A circuit breaker is held shut by a hooked latch that bears on a roller with 3.6 kN. Half a newton metre at the latch's pivot must be enough to slide the hook off, so the roller has to turn freely under full load.

Datum: the roller's axis. A drawn-cup needle bearing, 14 outside and 10 long, goes inside the roller and runs on a 10 mm stud. Along the stud there is 10.4 between the lever's face and a clip. The latch pivots 36 away and has a boss of radius 12. Its hook is 8 thick, and its face will be cut as an arc about that pivot, to suit your diameter. The parts run dry and indoors. One per breaker, 600 a year.

A hook that slid on a fixed pin would need some 25 N m at this load, which is why the load goes through needles. The roller is then a plain ring: 20 outside, 10 long, bored 13.97 so that the thin needle cup is pressed to its true size. The length leaves 0.4 of end play, and a wall of 3 backs the cup.

With a 20 roller the hook's face has a radius of 46. Over the hook's 8 mm the contact pressure comes to about 1,130 MPa, far too much for soft steel. I turn the ring from 16MnCr5, case-harden it, and grind the outside and the bore afterwards, since hardening moves both. The radius of 10 also stays well clear of the latch's boss, which begins 24 away.

The model, in FreeCAD:

```python
"""Latch roller."""

import FreeCAD as App
import Part
from FreeCAD import Vector

LATCH_ROLLER = 10
PIN_D = 10
ROLLER_LONG = 10
NEEDLE = {10: 14, 12: 16}
NEEDLE_FIT = 0.03

bore = NEEDLE[PIN_D] - NEEDLE_FIT
outside = 2 * LATCH_ROLLER
long = ROLLER_LONG

roller = Part.makeCylinder(outside / 2, long)
hole = Part.makeCylinder(bore / 2, long + 2, Vector(0, 0, -1))

result = roller.cut(hole)
Part.show(result)
```
